The pawl stops a hoist's ratchet from running back, and so holds the load. There are two per hoist, 400 a year, and either must hold alone.

Take the ratchet's axis as datum. The ratchet is 84 mm across and 6 mm thick, with 20 teeth 5 mm deep and radial locking faces. The face to be caught lies level with the axis on the left and pushes upwards with 520 N at proof load. The pawl turns on a 9.8 mm pin, 46 mm left and 34 mm up, with 7 mm of length for it. A small tension spring, 0.8 mm wire and 33 mm long when fitted, pulls down towards a post 66 mm left and 5 mm down. It must hold the pawl in the teeth. A round cover encloses everything at 85 mm radius.

On lifting, every tooth clicks past, so expect wear.

The load should pull the pawl in, not throw it out. The arm hangs almost straight down from the pin, and its flat end meets the tooth over 4.7 mm, about 6 mm to the ratchet's side of the pin. The upward push therefore turns the pawl further into the teeth, and the spring only has to start it.

A tail to the left carries a 2.5 mm eye, 20 mm from the pin and above the post, so the spring pulls straight. The tail's end stays about 5 mm inside the cover.

The pawl is 6 mm thick like the ratchet, which leaves 1 mm of play on its pin. Pressure on the tooth is only 520/(4.7 × 6) = 18 MPa. Wear decides the material: C45, laser-cut, hardened to 45 HRC and blackened. The 10 mm pivot hole is reamed before hardening, in a boss 20 mm across.

The model, in OpenSCAD:

```openscad
// Pawl. The origin is on its pivot, which lies at PAWL_AT from the ratchet's axis; x points right and y up.

$fn = 96;

RATCHET_T = 6;
RATCHET_ROOT = 37;
PAWL_AT = [-46, 34];
SPRING_POST_AT = [-66, -5];
PAWL_HOLE = 10;
SPRING_EYE_D = 2.5;
SPRING_EYE_AT = [SPRING_POST_AT[0] - PAWL_AT[0], -0.5];

tip = [-RATCHET_ROOT - 0.3 - PAWL_AT[0], 0.25 - PAWL_AT[1]];
tail = SPRING_EYE_AT[0] - 4;

module finger() {
    polygon([[-2, 0], [-9, 0], [1, tip[1]], tip]);
}

module arm() {
    polygon([[0, -4], [0, 5], [tail, 3], [tail, -4]]);
}

module pawl() {
    linear_extrude(RATCHET_T)
        difference() {
            union() {
                circle(r = 10);
                finger();
                arm();
            }
            translate(SPRING_EYE_AT) circle(d = SPRING_EYE_D);
            circle(d = PAWL_HOLE);
        }
}

pawl();
```
